- Keeps one propeller of an 84 g classroom quadcopter off walls, and serves as one of its four feet.
- Datum: the motor axis and the floor, z = 0; the body lies toward -x.
- Motor: 8.5 mm can, its lower end at z = 9. It comes from above, its 7.95 x 1.7 mm plug first; two 0.8 mm leads leave toward -x.
- Rubber grommet round the can: underside at z = 14; it takes the landing load.
- Propeller: 55 mm across, tips at z = 35.
- Body: a slot 4.8 mm wide along -x, from 11.75 to 14.4 mm out, with its floor at z = 13.6 and a board above at z = 15.6. The guard slides in from outside, before the motor.
- The next motors stand 88.4 mm away.
- Loads: 17.5 N on the foot; knocks up to 15 N at propeller height. If it breaks, a teacher changes it by hand.
- The can gets warm. 800 a year, each as light as possible.

800 a year with little money for tools means a filament print. ABS stands the motor's warmth better than PLA. It prints ring down on supports, and the bore is reamed afterwards.

The hub is a closed collar, 8.47 mm for the 8.5 mm can, with a shoulder at z = 9 that sets the motor's height. Two grooves below let the plug through, and a slot open at the foot takes the leads. The collar may slacken when warm, so a 4.4 x 1.2 mm tongue in the body's slot stops the guard turning or dropping.

The ring clears the blade tips by about 5 mm, and the knobs at its ends by 3.75 mm. It is hollow to save mass, and open over 46 degrees toward the body, where no wall reaches first.

Three spokes, 2.5 mm wide and 3.1 mm deep at the knee, carry it. They don't bear the full knock: half of 15 N, 26 mm up, gives 59 MPa against about 35 for printed ABS. I accept a broken spoke, since deeper ones add mass and the guard slides out once the motor is drawn up.

CAD program (CadQuery, mm):

```python
"""Guard. Its opening faces -x, toward the body. The motor pins it in place. A hard knock breaks a spoke; with the motor drawn up, the guard slides out and is changed by hand."""

import math
import cadquery as cq

LEAD_IN = 0.4
TRAY_Z = 13
TRAY_FLOOR = 0.6
RING_R, RING_WALL, RING_Z, RING_H, RING_EDGE_R = 33.75, 2.6, 30.4, 5, 1
RING_OPENING = 46
RING_CORE, RING_VENT, RING_SOLID = (0.75, 3.4), 0.7, 10  # the ring is hollow, with vents underneath, and solid for so many degrees at each spoke and knob
KNOB_D, KNOB_Z, KNOB_H, KNOB_EDGE_R, KNOB_DOME_R = 5, 28.6, 7.4, 1.4, 2
SPOKE_W, SPOKE_Z, SPOKE_KNEE, SPOKE_ELBOW_Z, SPOKE_BEND_R, SPOKE_FLARE = 2.5, 6.6, 8.8, 27.6, 1.5, 4.4
SPOKE_AT_HUB, SPOKE_AT_KNEE, SPOKE_EDGE_R = 4.4, 3.1, 0.8  # its depth; at the ring it is as deep as wide
HUB_D, HUB_H, FOOT_R = 11.6, 14, 1.2
HUB_TIGHT, HUB_CAVITY = 0.03, 8  # a closed collar, reamed to a light push fit, with a shoulder that sets the motor's height
LEAD_SLOT_W, LEAD_SLOT_TOP = 2.2, 7.6  # the leads are laid in from the foot
PLUG_WAY_W, PLUG_WAY_ANGLE = 2.2, 45  # two grooves, clear of the spokes, carry the seat's bore on through the foot for the motor's plug
TONGUE_W, TONGUE_T, TONGUE_REACH, TONGUE_PLAY = 4.4, 1.2, 14, 0.2  # lies in the slot in the body's tray, so that the guard can't turn or drop
TONGUE_ROOT, TONGUE_STEP_AT = 2.6, 8.8  # it passes under the grommet, then steps up over the tray's floor
CAN_D, CAN_L, CAN_TOP = 8.5, 20, 29
MOTOR_Z, HUB_BORE = CAN_TOP - CAN_L, CAN_D - HUB_TIGHT


def on_arm(part, angle, along=0.0, z=0.0):
    """The part, placed at that angle round the motor axis: x points outward, y to its left."""
    return part.translate((along, 0, z)).rotate((0, 0, 0), (0, 0, 1), angle)


def rounded_rect(width, height, radius):
    return cq.Sketch().rect(width, height).vertices().fillet(radius)


first = RING_OPENING / 2 - 180
slope = math.atan2(SPOKE_ELBOW_Z - SPOKE_Z, RING_R - SPOKE_KNEE)
knee, elbow = math.tan(slope / 2), math.tan(math.pi / 4 - slope / 2)
flank = lambda s: [(HUB_CAVITY / 2 - LEAD_IN, SPOKE_Z + s * SPOKE_AT_HUB / 2), (SPOKE_KNEE - s * knee * SPOKE_AT_KNEE / 2, SPOKE_Z + s * SPOKE_AT_KNEE / 2),
                   (RING_R - s * SPOKE_W / 2, SPOKE_ELBOW_Z + s * elbow * SPOKE_W / 2), (RING_R - s * SPOKE_W / 2, RING_Z + RING_H / 2)]
side = (
    cq.Sketch()
    .polygon([*flank(-1), *flank(1)[::-1], flank(-1)[0]])
    .vertices(cq.selectors.BoxSelector((HUB_D / 2, 0, -1), (2 * RING_R, RING_Z, 1)))
    .fillet(SPOKE_BEND_R)
)
spoke = (
    cq.Workplane("XZ", origin=(0, SPOKE_W / 2, 0))
    .placeSketch(side)
    .extrude(SPOKE_W)
    .faces("|Y")
    .edges(cq.selectors.BoxSelector((HUB_BORE / 2, -SPOKE_W, 0), (2 * RING_R, SPOKE_W, RING_Z + RING_H / 4)))
    .fillet(SPOKE_EDGE_R)
)
# It flares into the ring
flare = cq.Workplane("XY").placeSketch(*[
    rounded_rect(SPOKE_W - 0.2, width, SPOKE_EDGE_R).moved(cq.Location((RING_R - inward, 0, z)))
    for z, inward, width in ((SPOKE_ELBOW_Z - 0.6, 0.5, SPOKE_W - 0.1), (SPOKE_ELBOW_Z + 0.6, 0.1, SPOKE_W + 0.5), (RING_Z + RING_EDGE_R, 0.05, SPOKE_FLARE))
]).loft(ruled=True)
spoke = spoke.union(flare)

knob = (
    cq.Workplane("XY")
    .circle(KNOB_D / 2)
    .extrude(KNOB_H)
    .faces("<Z").edges().fillet(KNOB_EDGE_R)
    .faces(">Z").edges().fillet(KNOB_DOME_R)
)

root, under = HUB_D / 2 - 1, TRAY_Z + TRAY_FLOOR + TONGUE_PLAY
over, step = under + TONGUE_T, TONGUE_STEP_AT + under + TONGUE_T - HUB_H
tongue = (
    cq.Workplane("XZ", origin=(0, TONGUE_W / 2, 0))
    .polyline([(root, HUB_H - TONGUE_ROOT), (step, under - TONGUE_T), (step + TONGUE_T, under), (TONGUE_REACH, under), (TONGUE_REACH, over), (step, over), (TONGUE_STEP_AT, HUB_H), (root, HUB_H)])
    .close()
    .extrude(TONGUE_W)
    .faces(">X").edges().chamfer(LEAD_IN - 0.1)
)

ring = (
    cq.Workplane("XZ")
    .placeSketch(rounded_rect(RING_WALL, RING_H, RING_EDGE_R).moved(cq.Location((RING_R, RING_Z + RING_H / 2, 0))))
    .revolve(360 - RING_OPENING, (0, 0, 0), (0, 1, 0))
)

guard = cq.Workplane("XY").circle(HUB_D / 2).extrude(HUB_H).faces("<Z").edges().fillet(FOOT_R)
guard = guard.union(on_arm(ring, first))
for angle in (first, -first):
    guard = guard.union(on_arm(knob, angle, RING_R, KNOB_Z))
for angle in (-90, 0, 90):
    guard = guard.union(on_arm(spoke, angle))
guard = guard.union(on_arm(tongue, 180))

solid_at = (first, -90, 0, 90, -first)
vent = cq.Workplane("XY").circle(RING_VENT / 2).extrude(RING_H / 2)
for start, end in zip(solid_at, solid_at[1:]):
    core = (
        cq.Workplane("XZ")
        .moveTo(RING_R, RING_Z + RING_H / 2)
        .rect(*RING_CORE)
        .revolve(end - start - RING_SOLID, (0, 0, 0), (0, 1, 0))
    )
    guard = guard.cut(on_arm(core, start + RING_SOLID / 2))
    guard = guard.cut(on_arm(vent, (start + end) / 2, RING_R, RING_Z))

# Seat for the can, with its shoulder; under it the open foot passes the motor's plug and leads, and air for the brushes
bore, cavity = HUB_BORE / 2, HUB_CAVITY / 2
seat = (
    cq.Workplane("XZ")
    .polyline([(0, 0), (cavity, 0), (cavity, MOTOR_Z), (bore, MOTOR_Z), (bore, HUB_H - LEAD_IN), (bore + LEAD_IN, HUB_H), (0, HUB_H)])
    .close()
    .revolve(360, (0, 0, 0), (0, 1, 0))
)
plug_way = (
    cq.Workplane("XY")
    .circle(bore)
    .extrude(MOTOR_Z)
    .intersect(on_arm(cq.Workplane("XY").rect(HUB_D, PLUG_WAY_W).extrude(MOTOR_Z), PLUG_WAY_ANGLE))
)
lead_slot = cq.Workplane("YZ").slot2D(2 * LEAD_SLOT_TOP, LEAD_SLOT_W, 90).extrude(-HUB_D)
guard = guard.cut(seat).cut(plug_way).cut(lead_slot)

result = guard
```
